A robot's arm rod is drawn back by a plastic carriage that pushes on a stop ring fixed to the rod. Design the ring.

- Rod: aluminium tube, 25 mm outside, 2 mm wall. It ends 12.2 mm behind the carriage's rear face.
- Force toward the rod's end: 120 N, 150 N at peak.
- Rod and ring turn together, 95° each way, against the carriage.
- Lengthwise play between ring and carriage: 0.2 mm, set at assembly.
- A wall, a motor and a switch nut stand around it: nothing beyond 19 mm from the rod's axis.
- It goes on last and has to come off for service, with access from one side.
- Quantity: two a year.

The play is set at assembly, so the ring must clamp anywhere on the rod, and access from one side suggests a single set screw. An M4 at about 1 N m presses with 1 / (0.2 × 0.004) = 1,250 N. Friction of 0.15 at its tip and again at the bore opposite holds about 375 N, against a peak of 150 N.

The outside is 36 mm, 1 mm inside the space allowed. With a 25.1 mm bore that leaves a 5.4 mm wall, enough for seven turns of M4 thread. The length is 12 mm, which brings the ring's back flush with the rod's end once the 0.2 mm of play is set.

Turned from 6061-T6 bar, with all edges chamfered 0.5 mm so that the face against the plastic can't scrape it.

The part in build123d (millimetres):

```python
"""Rod collar."""

from math import cos, radians, sin
from build123d import *

ROD_D = 25
ROD_COLLAR = (36, 12)
DOWN = (Align.CENTER, Align.CENTER, Align.MAX)
X, Y, Z = Vector(1, 0, 0), Vector(0, 1, 0), Vector(0, 0, 1)


def polar(r, angle, centre=(0, 0)):
    return (centre[0] + r * cos(radians(angle)), centre[1] + r * sin(radians(angle)))


def face(origin, normal, x=None):
    """A plane that looks out of a piece."""
    normal = Vector(normal)
    return Plane(origin, x_dir=x or (X if abs(normal.normalized().X) < 0.9 else Y), z_dir=normal)


def holes(plane, points, d, depth):
    with Locations(plane), Locations(*points):
        Cylinder(d / 2, depth, align=DOWN, mode=Mode.SUBTRACT)


def outline(points, plane=Plane.XY, r=0):
    """A polygon with its corners rounded."""
    area = sum(a[0] * b[1] - a[1] * b[0] for a, b in zip(points, points[1:] + points[:1]))
    with BuildSketch(plane) as shape:
        Polygon(*(points if area > 0 else points[::-1]), align=None)
        if r:
            fillet(shape.vertices(), r)
    return shape.sketch


def section(*corners):
    """Half of a turned piece, as (diameter, z) corners; a third number chamfers that corner."""
    spots, points = [Vector(c[0] / 2, c[1]) for c in corners], []
    for k, (corner, spot) in enumerate(zip(corners, spots)):
        ways = [(spots[j % len(spots)] - spot).normalized() for j in (k - 1, k + 1)]
        points += [spot + way * corner[2] for way in ways] if len(corner) > 2 else [spot]
    return outline([(p.X, p.Y) for p in points], Plane.XZ)


def radial_taps(size, z, outside, inside, angles=(0,)):
    """Set screw holes, through one wall."""
    for a in angles:
        holes(face((*polar(outside / 2, a), z), (*polar(1, a), 0), Z), [(0, 0)], size, (outside - inside) / 2 + 1.5)


def make_collar(bore, d, length, screw, angles):
    with BuildPart() as collar:
        revolve(section((bore, 0, 0.5), (d, 0, 0.5), (d, length, 0.5), (bore, length, 0.5)), Axis.Z)
        radial_taps(screw, length / 2, d, bore, angles)
    return collar.part


result = make_collar(ROD_D + 0.1, *ROD_COLLAR, 4, (0,))
```
